Each leg of a 110 g walking toy stands on two crossbars, and at times one of them takes the whole 1.1 N, in the worst case at its tip. The leg is a 2 mm plate with a beam 10 mm high, whose lower edge must stand 6 mm above the floor and which has a mortise 2.2 mm wide and 5 mm high, centred 5 mm above that edge; with the leg's outer face as datum, the toy's middle is 20.7 mm inward and the foot must reach at least 8 mm past it, while storage allows 39 mm outward. The other leg's feet cross over with their soles 12 mm higher; 80,000 a year.

Reaching past the toy's middle is what keeps it upright on one leg, so the inner toe is 31 mm long and ends 10.3 mm beyond it. The outer toe is 33 mm.

I laser-cut the foot from 2 mm plywood, standing on edge: 6 mm high under the beam, which rests on it, and tapering to thin tips. The other leg's feet then pass about 7 mm above its highest part in their path. With 1.1 N at the inner tip, 29 mm from the leg, the root sees 32 N mm on 12 mm³, under 3 MPa.

That same load tries to pull the foot out of the leg. A 5.1 mm tenon grips the 5 mm mortise and is glued, and a post 7 mm wide rises 11 mm along the leg's outer face for more glue area. The pull is 1.1 × 30/5 = 7 N, and the tenon's two broad faces alone offer about 20 mm², so the glue sees 0.35 MPa.

CAD program (FreeCAD, mm):

```python
"""Foot. A crossbar under the leg's beam, glued along its post and tenon. Its inner toe reaches past the robot's middle, so that one foot bears it."""

import FreeCAD as App
import Part
from FreeCAD import Vector

PLY = 2
GRIP = 0.1  # between the cut edges of tenon and mortise: holds the joint while its glue sets
LEAD_IN = 0.4  # chamfer on the tenons' ends
BEAM_H = 10
FOOT_TENON_W = 5
SOLE_H = 6
POST_W, POST_H, POST_R, ANKLE_R = 7, 11, 4, 2
OUTER_TOE, INNER_TOE = 33, 31
TOE_BEND, TOE_BEND_H, TOE_TIP_H, TOE_TIP_R = 8, 3.8, 1.4, 0.7


def tenon(width):
    """A tenon along +x from its shoulder, one sheet long, for a mortise of that width."""
    side = (width + GRIP) / 2
    outline = Part.makePolygon([
        Vector(0, -side, 0),
        Vector(PLY - LEAD_IN, -side, 0),
        Vector(PLY, -side + LEAD_IN, 0),
        Vector(PLY, side - LEAD_IN, 0),
        Vector(PLY - LEAD_IN, side, 0),
        Vector(0, side, 0),
        Vector(0, -side, 0),
    ])
    return Part.Face(outline).extrude(Vector(0, 0, PLY))


def tangent_arc(start, end, tangent):
    """An arc from start to end that leaves start along the tangent."""
    chord = end - start
    bisector = Vector(tangent).normalize() + Vector(chord).normalize()
    middle = start + bisector * (chord.Length ** 2 / 2 / bisector.dot(chord))
    return Part.Arc(start, middle, end).toShape()


def upright_edges(shape, points):
    """The edges through the sheet at these points of its outline."""
    centres = [Vector(x, y, PLY / 2) for x, y in points]
    return [e for e in shape.Edges if any(e.CenterOfMass.distanceToPoint(c) < 0.001 for c in centres)]


edges = []
for root, tip, way in ((POST_W, OUTER_TOE, 1), (-PLY, -INNER_TOE, -1)):
    start = Vector(root, SOLE_H, 0)
    bend = Vector(tip - way * TOE_BEND, TOE_BEND_H, 0)
    edges.append(Part.LineSegment(start, bend).toShape())
    edges.append(tangent_arc(bend, Vector(tip, TOE_TIP_H, 0), bend - start))
edges += Part.makePolygon([
    Vector(OUTER_TOE, TOE_TIP_H, 0),
    Vector(OUTER_TOE, 0, 0),
    Vector(-INNER_TOE, 0, 0),
    Vector(-INNER_TOE, TOE_TIP_H, 0),
]).Edges
edges += Part.makePolygon([
    Vector(POST_W, SOLE_H, 0),
    Vector(POST_W, SOLE_H + POST_H, 0),
    Vector(0, SOLE_H + POST_H, 0),
    Vector(0, SOLE_H, 0),
    Vector(-PLY, SOLE_H, 0),
]).Edges
outline = Part.Wire(Part.sortEdges(edges)[0])
foot = Part.Face(outline).extrude(Vector(0, 0, PLY))

foot = foot.makeFillet(POST_R, upright_edges(foot, [(POST_W, SOLE_H + POST_H)]))
foot = foot.makeFillet(ANKLE_R, upright_edges(foot, [(POST_W, SOLE_H)]))
toe_tips = [(x, y) for x in (OUTER_TOE, -INNER_TOE) for y in (0, TOE_TIP_H)]
foot = foot.makeFillet(TOE_TIP_R, upright_edges(foot, toe_tips))

foot_tenon = tenon(FOOT_TENON_W)
foot_tenon.Placement = App.Placement(Vector(0, SOLE_H + BEAM_H / 2, 0), App.Rotation(Vector(0, 0, 1), 180))
foot = foot.fuse(foot_tenon).removeSplitter()

result = foot
Part.show(result)
```
